This link of a robot arm, 100 a year, turns about an upright axis and carries the next joint's drive on a level axis; the crossing of the two is the datum. Below, it sits on a torque sensor of 130 mm diameter, whose face is 72 mm down with twelve M6 threads on a 116 mm circle and a 3 mm clocking pin on the same circle, on the next drive's side, and a fixed lip seal runs in a 148 mm bore about 118 mm down, just above a fixed ring at 121.5 mm. To the side, the drive's flange of 149 mm seats 84.5 mm out, with a 131 mm pilot 5 mm long, 24 M4 screws on a 142 mm circle and a 3 mm clocking pin at that circle's lowest point; the drive reaches 133 mm inward and ends in a circuit board to be wired in place, the next link's seal runs in a 150 mm bore about 120 mm out, and the joint gives up to 700 N m in a dusty hall.

Two round mouths at right angles, joined by a hollow bend, make a shape for casting. From solid it would take a block of 204 × 201 × 156 mm, 17 kg, nearly all of it chips. At 100 a year a die isn't repaid, so it is sand-cast in A356, parted on the plane of both axes.

Both barrels are 156 mm across with 5 mm walls. In a plain barrel 700 N m makes 700,000 / (π × 75.5² × 5) = 8 MPa. Where the corner is cut off for the cover, the bend's two side walls carry it: 700,000 / 151 = 4,640 N in each, 70 mm off the middle of a foot 140 mm long, which makes roughly 6 × 4,640 × 70 / (5 × 140²) + 4,640 / (5 × 140) = 27 MPa. A356 yields at about 80 MPa even without heat treatment, so the wall follows from what sand fills and from stiffness. Thicker rings carry the seats. Beyond them, where no load runs, the seal bores leave 4 mm of wall below and 3 mm at the side. The mouths have 2 mm of stock and are bored to size, since the seals and pilots need true faces.

The outer corner is cut off at 45° and closed by a cover on six M4 screws. Through this opening the twelve M6 screws are tightened before the drive goes in, and the board is wired afterwards. Two small dimples outside mark the joint's zero.

CAD program (CadQuery, mm):

```python
"""Shoulder. The origin is the crossing of the two axes; Y is up, and X looks out along the level axis to the next joint."""

import math
import cadquery as cq

PITCH = 0.7  # M4
CLEAR = 6.6  # M6
HEAD = 10  # ISO 4762
LEAD_IN = 0.5
CLOCK_PIN = (3, 10)  # clocks a drive in its seat, and a link on its torque sensor
STOCK = 2
WALL = 5

SHOULDER_HEIGHT = 245
J1_SEAT = 135
J2_SEAT = 84.5

# The skirt: radii and heights along the upright axis
SKIRT_Z, MOUTH_Z = -11, 22
RIM_Z = 38  # the face that the next link is screwed to
FLANGE_Z = 47
SKIRT_R, SENSOR_R, LINK_BORE_R = 74, 65, 48
SKIRT_RING_R, SENSOR_PCD = 85.5, 116

# The seat: radii and heights along the level axis
SEAT_MOUTH_Z, PILOT_Z = 39, -14
SEAT_R, CAN_R = 75, 65.5
SEAT_RING_R, SEAT_PCD = 79.5, 142

SKIRT = cq.Plane((0, J1_SEAT - SHOULDER_HEIGHT, 0), (1, 0, 0), (0, 1, 0))
SEAT = cq.Plane((J2_SEAT, 0, 0), (0, -1, 0), (1, 0, 0))
COVER = cq.Plane((-4, 4, 0), (1, 1, 0), (-1, 1, 0))
COVER_SPOTS = [(x, s * y) for x, y in ((-81, 36), (0, 69), (81, 36)) for s in (-1, 1)]
COVER_SCREW = 4


def ring_of(radius, count, start=0):
    return [(radius * math.cos(a), radius * math.sin(a)) for a in (math.radians(start + 360 * k / count) for k in range(count))]


def corner(centre, radius, crotch, blend, half):
    """Rows round a bend: the outside is an arc about the centre, the inside a blend about the crotch."""
    ways = [(math.cos(a), math.sin(a)) for a in map(math.radians, (180, 150, 120, 90))]
    return [(centre[0] + radius * x, centre[1] + radius * y, crotch[0] + blend * x, crotch[1] + blend * y, half) for x, y in ways]


ROWS = [
    (-78, -123, 78, -123, 78),
    (-78, -90, 78, -108, 78),
    (-78, -40, 78, -96, 78),
    (-78, 10, 78, -88, 78),
    *corner((-50, 50), 28, (86, -86), 8, 78),
    (-10, 78, 88, -78, 78),
    (40, 78, 96, -78, 78),
    (90, 78, 108, -78, 78),
    (125.5, 78, 125.5, -78, 78),
]


def turned(profile, plane):
    """Revolves the outline (r, z) about the plane's normal."""
    solid = cq.Workplane("XZ").polyline(profile).close().revolve(360, (0, 0, 0), (0, 1, 0))
    return solid.val().moved(cq.Location(plane))


def tapped(plane, spots, thread):
    """Tools for M4 holes, each with its tapping drill's cone below the thread."""
    r, core, depth = 2, (4 - PITCH) / 2, thread + 3 * PITCH
    profile = [(0, 1), (r, 1), (r, -thread), (core, -thread), (core, -depth), (0, -depth - 0.36 * core)]
    tool = turned(profile, cq.Plane.XY())
    return cq.Workplane(plane).pushPoints(spots).eachpoint(lambda loc: tool.moved(loc), True)


def even(rows, pitch=10):
    """Rows at even steps, on curves that pass through the given ones and never overshoot them."""
    steps = [(3 * math.dist(a[:2], b[:2]) + math.dist(a[2:4], b[2:4])) / 4 for a, b in zip(rows, rows[1:])]
    rates = [[(v - u) / h for u, v in zip(a, b)] for a, b, h in zip(rows, rows[1:], steps)]
    slopes = [rates[0], *([2 * p * q / (p + q) if p * q > 0 else 0 for p, q in zip(a, b)] for a, b in zip(rates, rates[1:])), rates[-1]]
    out, count = [], round(sum(steps) / pitch)
    for i in range(count + 1):
        s, k = i * sum(steps) / count, 0
        while k < len(steps) - 1 and s > steps[k]:
            s, k = s - steps[k], k + 1
        t, h = s / steps[k], steps[k]
        out.append([
            (1 + 2 * t) * (1 - t) ** 2 * a + t * (1 - t) ** 2 * h * p + t * t * (3 - 2 * t) * b + t * t * (t - 1) * h * q
            for a, b, p, q in zip(rows[k], rows[k + 1], slopes[k], slopes[k + 1])
        ])
    return out


def hull(rows, wall=0):
    """The smooth body through a link's oval rows; with wall, the room inside it."""
    rows, net = even(rows), []
    for k, row in enumerate(rows):
        before, after, sides = rows[max(k - 1, 0)], rows[min(k + 1, len(rows) - 1)], []
        for i in (0, 2):
            point = cq.Vector(row[i], row[i + 1], 0)
            across = cq.Vector(row[2 - i], row[3 - i], 0) - point
            inward = across if k in (0, len(rows) - 1) else cq.Vector(before[i + 1] - after[i + 1], after[i] - before[i], 0)
            sides.append(point + inward.normalized() * math.copysign(wall, inward.dot(across)))
        middle, half = (sides[0] + sides[1]) * 0.5, (sides[0] - sides[1]) * 0.5
        net.append([middle + half * c + cq.Vector(0, 0, (row[4] - wall) * s) for c, s in ring_of(1, 32)[:17]])
    top = cq.Face.makeSplineApprox(net, tol=0.02, minDeg=3, maxDeg=3)
    ends = [
        cq.Face.makeFromWires(cq.Wire.assembleEdges([edge, edge.mirror("XY")]))
        for edge in top.Edges() if edge.Center().z > 1
    ]
    return cq.Solid.makeSolid(cq.Shell.makeShell([top, top.mirror("XY"), *ends])).fix()


# The room in the link: the inner hull, less the rings that carry the joints and the cover's lugs
skirt_ring = [
    (0, SKIRT_Z - 10),
    (SKIRT_RING_R, SKIRT_Z - 10),
    (SKIRT_RING_R, FLANGE_Z + STOCK + 1.5),
    (LINK_BORE_R - STOCK - 1, FLANGE_Z + STOCK - 0.5),
    (0, FLANGE_Z + STOCK - 0.5),
]
skirt_cored = [
    (0, SKIRT_Z - 7),
    (SKIRT_R - STOCK, SKIRT_Z - 5),
    (SKIRT_R - STOCK, MOUTH_Z - STOCK - 2),
    (SENSOR_R - STOCK, MOUTH_Z - STOCK),
    (SENSOR_R - STOCK, RIM_Z - STOCK - 2),
    (LINK_BORE_R - STOCK, RIM_Z - STOCK),
    (LINK_BORE_R - STOCK, FLANGE_Z + STOCK),
    (0, FLANGE_Z + STOCK),
]
seat_ring = [
    (0, SEAT_MOUTH_Z + 10),
    (SEAT_RING_R, SEAT_MOUTH_Z + 10),
    (SEAT_RING_R, PILOT_Z - STOCK - 1.5),
    (CAN_R - STOCK - 1, PILOT_Z - STOCK + 0.5),
    (0, PILOT_Z - STOCK + 0.5),
]
seat_cored = [
    (0, SEAT_MOUTH_Z + 7),
    (SEAT_R - STOCK, SEAT_MOUTH_Z + 5),
    (SEAT_R - STOCK, STOCK + 2),
    (CAN_R - STOCK, STOCK),
    (CAN_R - STOCK, PILOT_Z - STOCK),
    (0, PILOT_Z - STOCK),
]
core = (
    cq.Workplane(obj=hull(ROWS, WALL))
    .cut(turned(skirt_ring, SKIRT))
    .union(turned(skirt_cored, SKIRT))
    .cut(turned(seat_ring, SEAT))
    .union(turned(seat_cored, SEAT))
)

# A boss round each cover screw, drawn out into the wall
lug_z = -3 * COVER_SCREW - 1
for x, y in COVER_SPOTS:
    out = cq.Vector(x / 2, y, 0).normalized()
    lug = (
        cq.Workplane(COVER)
        .workplane(offset=lug_z)
        .center(x + 15 * out.x, y + 15 * out.y)
        .slot2D(30 + 2 * COVER_SCREW + 3, 2 * COVER_SCREW + 3, math.degrees(math.atan2(out.y, out.x)))
        .extrude(STOCK + 1 - lug_z)
    )
    core = core.cut(lug)

# All that lies beyond the cover's joint face
over = cq.Workplane(COVER).box(300, 240, 150, centered=(True, True, False))

casting = cq.Workplane(obj=hull(ROWS)).cut(over).cut(core)

# The skirt's finished bores, and the machined room for the heads of the link's screws
skirt_bore = [
    (0, SKIRT_Z - 5),
    (SKIRT_R + 13.5, SKIRT_Z - 5),
    (SKIRT_R + 13.5, SKIRT_Z),
    (SKIRT_R + LEAD_IN, SKIRT_Z),
    (SKIRT_R, SKIRT_Z + LEAD_IN),
    (SKIRT_R, MOUTH_Z),
    (SENSOR_R + 0.5 + LEAD_IN, MOUTH_Z),
    (SENSOR_R + 0.5, MOUTH_Z + LEAD_IN),
    (SENSOR_R + 0.5, RIM_Z - 5),
    (SENSOR_R, RIM_Z - 5),
    (SENSOR_R, RIM_Z),
    (LINK_BORE_R + LEAD_IN, RIM_Z),
    (LINK_BORE_R, RIM_Z + LEAD_IN),
    (LINK_BORE_R, FLANGE_Z + STOCK + 1),
    (0, FLANGE_Z + STOCK + 1),
]
back_face = cq.Workplane(SKIRT).workplane(offset=FLANGE_Z).circle(SENSOR_PCD / 2 + HEAD / 2 + 0.7).extrude(8)
link_face = cq.Workplane(SKIRT).workplane(offset=RIM_Z - 1)
link_depth = FLANGE_Z - RIM_Z + 2
link_screws = link_face.pushPoints(ring_of(SENSOR_PCD / 2, 12, 15)).circle(CLEAR / 2).extrude(link_depth)
link_pin = link_face.moveTo(SENSOR_PCD / 2, 0).circle((CLOCK_PIN[0] + 0.1) / 2).extrude(link_depth)
casting = casting.cut(turned(skirt_bore, SKIRT)).cut(back_face).cut(link_screws).cut(link_pin)

# The seat's finished bores, with the drive's screws and pin
seat_bore = [
    (0, SEAT_MOUTH_Z + 5),
    (SEAT_R + 13.5, SEAT_MOUTH_Z + 5),
    (SEAT_R + 13.5, SEAT_MOUTH_Z),
    (SEAT_R + LEAD_IN, SEAT_MOUTH_Z),
    (SEAT_R, SEAT_MOUTH_Z - LEAD_IN),
    (SEAT_R, 0),
    (CAN_R + LEAD_IN, 0),
    (CAN_R, -LEAD_IN),
    (CAN_R, PILOT_Z - STOCK - 1),
    (0, PILOT_Z - STOCK - 1),
]
seat_pin = (
    cq.Workplane(SEAT)
    .workplane(offset=1)
    .moveTo(SEAT_PCD / 2, 0)
    .circle((CLOCK_PIN[0] + 0.1) / 2)
    .extrude(-(CLOCK_PIN[1] - 3 + 1))
)
casting = (
    casting.cut(turned(seat_bore, SEAT))
    .cut(tapped(SEAT, ring_of(SEAT_PCD / 2, 24, 7.5), 10))
    .cut(seat_pin)
    .cut(tapped(COVER, COVER_SPOTS, 2 * COVER_SCREW))
)

# The dimples that a joint is set to zero by
zero_mark = [(0, 1), (3, 1), (0.75, -1.25), (0.75, -1.4), (0, -1.4)]
for a in (0, math.radians(54)):
    way = (0, math.sin(a), math.cos(a))
    casting = casting.cut(turned(zero_mark, cq.Plane((111, 78 * way[1], 78 * way[2]), (1, 0, 0), way)))

result = casting
```
